Annual quantity is 100,000. This screw cap closes a wide-mouth glass laboratory bottle and must seal without any loose piece that traps media.

All heights are from the flat glass rim, which spans 68.6 to 71.8 mm diameter.
- **Mouth:** 67 mm at the rim, narrowing evenly to 65 mm at 5 mm down, then straight.
- **Thread:** three right-hand glass ridges, crest 80 mm, root 76 mm, lead 15 mm, 30 degree flanks, crests rounded 1 mm. Their centres start 24.5 mm down at 16, 136 and 256 degrees and climb 375 degrees.
- **Pouring ring on the neck:** 77 mm across, top 0.9 mm above the rim.
- **Bead:** 82.2 mm across, 31 mm down.
- **Shoulder:** reaches 87 mm diameter 43 mm down.

Keep the top within 30 mm above the rim. Wet gloved hands tighten it with up to 6 N m. It must seal from -30 °C to room temperature, and stay on its thread, half a turn loose and venting, in 121 °C steam. It is washed with ethanol and dilute bleach.

One piece has to be both cap and seal, so it needs a springy material that bears steam: medical PP, injection-moulded.

- **Seal:** a lip 0.6 to 0.8 mm thick hangs from the roof. Its nose, 4 mm below the rim, is 0.5 mm a side larger than the cone. At -30 °C it loses about 0.24 mm, so it still presses.
- **Stop:** a rib from 69 to 71.4 mm lands on the rim and limits the squeeze.
- **Vent:** half a turn lifts the cap 7.5 mm, and the 4.5 mm deep lip clears the mouth.
- **Thread:** ridges reach in to 77.4 mm. They pass the pouring ring and overlap the glass by 1.3 mm a side, with about 0.7 mm left at 121 °C. They run up into the roof so that the mould core can unscrew.
- **Skirt:** at least 2 mm thick, with a wider bore at the open end for the bead.
- **Grip:** 36 flutes, 0.75 mm deep, drafted along the pull.

In the freezer PP is brittle and the skirt closes onto bead and thread: test both. At -30 °C the ridges also close in by 0.29 mm a side, and their gap to the pouring ring, which the glass holds out, is only 0.2 mm. They rub on it by about 0.1 mm, so test that the cold cap still turns.

The model, in CadQuery:

```python
"""Cap, roof up, z from its open end; when it is shut, the glass rim is at z = 35. RIM_Z and RIDGE_Z are heights from the bottle's foot."""

from math import radians, tan
import cadquery as cq

RIM_Z = 217
BORE_R = 32.5
MOUTH_H = 5
MOUTH_TAPER = 0.2
THREAD_R = 40
PITCH = 5
STARTS = 3
FLANK = 30
LEAD = PITCH * STARTS
RIDGE_TIP = 1
RIDGE_ROOT = 0.8
RIDGE_FOOT = 0.5
RIDGE_Z = 192.5
RIDGE_FROM = 256
CAP_H, CAP_R, COLLAR_H, GRIP_R, TOP_ROUND, DRAFT = 40, 43.5, 11, 43.2, 2.5, 0.5
FLUTES, FLUTE_R, FLUTE_DEPTH = 36, 9, 0.75
FIELD_R, FIELD_DEPTH, DIMPLE_R, DIMPLE_DEPTH, GATE_R = 32.5, 0.2, 2.4, 0.7, 0.8
ROOF, HEADROOM, ROOT_ROUND = 2.6, 2.4, 0.5
RELIEF_R, RELIEF_H, SKIRT_R, SKIRT_FROM, SKIRT_TO = 41.4, 5, 40.3, 7.5, 27  # room for the transfer bead and for the glass thread
CREST_R, CAP_RIDGE_TIP, FLANK_PLAY = 38.7, 0.7, 0.02  # the cap's ridges pass the ring and bear under those of the glass: by 1.3, and by 0.6 at 140 C
CAP_RIDGE_ARC = 720  # they run out into the roof, so that the core can unscrew
SEAT_IN, SEAT_OUT = 34.5, 35.7  # rib that lands on the rim and stops the cap
LIP_ROOT, LIP_TIP, LIP_DEPTH, NOSE_H, NOSE_IN = 0.8, 0.6, 4, 0.5, 0.2  # plug lip, with no undercut: its nose wedges into the mouth's cone
SQUEEZE = 0.5  # of the lip, a side; it shrinks by 0.3 at most at -40 C, and still seals
CEILING = CAP_H - ROOF
SEAT_Z = CEILING - HEADROOM
SHUT_Z = RIM_Z - SEAT_Z
SLOPE = tan(radians(DRAFT))


def rounded(corners):
    """A sketch from (r, z) corners; a third number rounds that corner."""
    points = [c[:2] for c in corners]
    face = cq.Sketch().polygon([*points, points[0]])
    for r, z, *radius in corners:
        if radius:
            face = face.reset().vertices(cq.selectors.NearestToPointSelector((r, z, 0))).fillet(radius[0])
    return face.reset()


def ridge(root_r, crest_r, tip, z, arc):
    """One start of the thread, round in crest, root and ends."""
    way, lengths = (1 if crest_r > root_r else -1), arc // 72
    half = (abs(crest_r - root_r) + tip) * tan(radians(FLANK))
    flank = [(root_r - way * 0.3, half + RIDGE_FOOT), (root_r - way * 0.1, half + RIDGE_FOOT), (root_r, half, RIDGE_ROOT)]
    lower, upper = ([(r, z + side * h, *radius) for r, h, *radius in flank] for side in (-1, 1))
    section = rounded([*lower, (crest_r + way * tip, z, tip), *upper[::-1]])
    rise = LEAD * arc / 360
    step = rise / lengths
    helix = cq.Wire.assembleEdges([
        cq.Wire.makeHelix(LEAD, step, root_r, cq.Vector(0, 0, z + k * step))
        .rotate(cq.Vector(0, 0, 0), cq.Vector(0, 0, 1), k * arc / lengths)
        .Edges()[0]
        for k in range(lengths)
    ])
    nose = section.copy().reset().push([(root_r, z + LEAD / 2)]).rect(LEAD, LEAD, mode="i").reset()
    head = cq.Workplane("XZ").placeSketch(nose).revolve(180, (0, z, 0), (1, z, 0))
    tail = (
        cq.Workplane("XZ").placeSketch(nose).revolve(180, (1, z, 0), (0, z, 0))
        .rotate((0, 0, 0), (0, 0, 1), arc)
        .translate((0, 0, rise))
    )
    return (
        cq.Workplane("XZ").placeSketch(section)
        .sweep(helix, isFrenet=True, transition="transformed")
        .union(head)
        .union(tail)
    )


def cap_shell():
    """The cap with its bore plain, at the thread's major diameter."""
    grip_h, field_z, dimple_z = CAP_H - COLLAR_H, CAP_H - FIELD_DEPTH, CAP_H - DIMPLE_DEPTH
    lip_r, tip_z = BORE_R + (MOUTH_H - LIP_DEPTH) * MOUTH_TAPER + SQUEEZE, SEAT_Z - LIP_DEPTH - NOSE_H
    taper = (CEILING - tip_z) * SLOPE
    profile = rounded([
        (RELIEF_R + RELIEF_H * SLOPE, 0), (CAP_R, 0), (CAP_R - COLLAR_H * SLOPE, COLLAR_H, 0.1),  # collar
        (GRIP_R, COLLAR_H), (GRIP_R - grip_h * SLOPE, CAP_H, TOP_ROUND),
        (FIELD_R + FIELD_DEPTH, CAP_H), (FIELD_R, field_z), (DIMPLE_R, field_z),  # sunk field
        (DIMPLE_R - 1, dimple_z, 1), (GATE_R, dimple_z), (GATE_R, CAP_H), (0, CAP_H), (0, CEILING),  # gate dimple
        (lip_r + taper - LIP_ROOT, CEILING, ROOT_ROUND), (lip_r - LIP_TIP, tip_z), (lip_r - NOSE_IN, tip_z),  # plug lip
        (lip_r, tip_z + NOSE_H, 2 * ROOT_ROUND), (lip_r + taper, CEILING, ROOT_ROUND),  # its sealing face
        (SEAT_IN - taper, CEILING, ROOT_ROUND), (SEAT_IN, SEAT_Z), (SEAT_OUT, SEAT_Z), (SEAT_OUT + taper, CEILING, ROOT_ROUND),  # seat
        (SKIRT_R - 0.1, CEILING, 2 * ROOT_ROUND), (SKIRT_R, SKIRT_TO), (SKIRT_R, SKIRT_FROM), (RELIEF_R, RELIEF_H)])
    flute = cq.Solid.makeCone(FLUTE_R, FLUTE_R + grip_h * SLOPE, grip_h)
    flutes = (
        cq.Workplane("XY", origin=(0, 0, COLLAR_H))
        .polarArray(GRIP_R - FLUTE_DEPTH + FLUTE_R, 0, 360, FLUTES)
        .eachpoint(lambda loc: flute.moved(loc), True)
    )
    return cq.Workplane("XZ").placeSketch(profile).revolve(360, (0, 0, 0), (0, 1, 0)).cut(flutes)


flank_gap = (THREAD_R + RIDGE_TIP - (CREST_R - CAP_RIDGE_TIP)) * tan(radians(FLANK)) + FLANK_PLAY
cap, start = cap_shell(), ridge(SKIRT_R, CREST_R, CAP_RIDGE_TIP, RIDGE_Z - flank_gap - SHUT_Z, CAP_RIDGE_ARC)
start = start.intersect(cq.Workplane("XY").circle(CAP_R).extrude(CEILING + ROOT_ROUND))
for k in range(STARTS):
    cap = cap.union(start.rotate((0, 0, 0), (0, 0, 1), RIDGE_FROM + k * 360 / STARTS))

result = cap
```
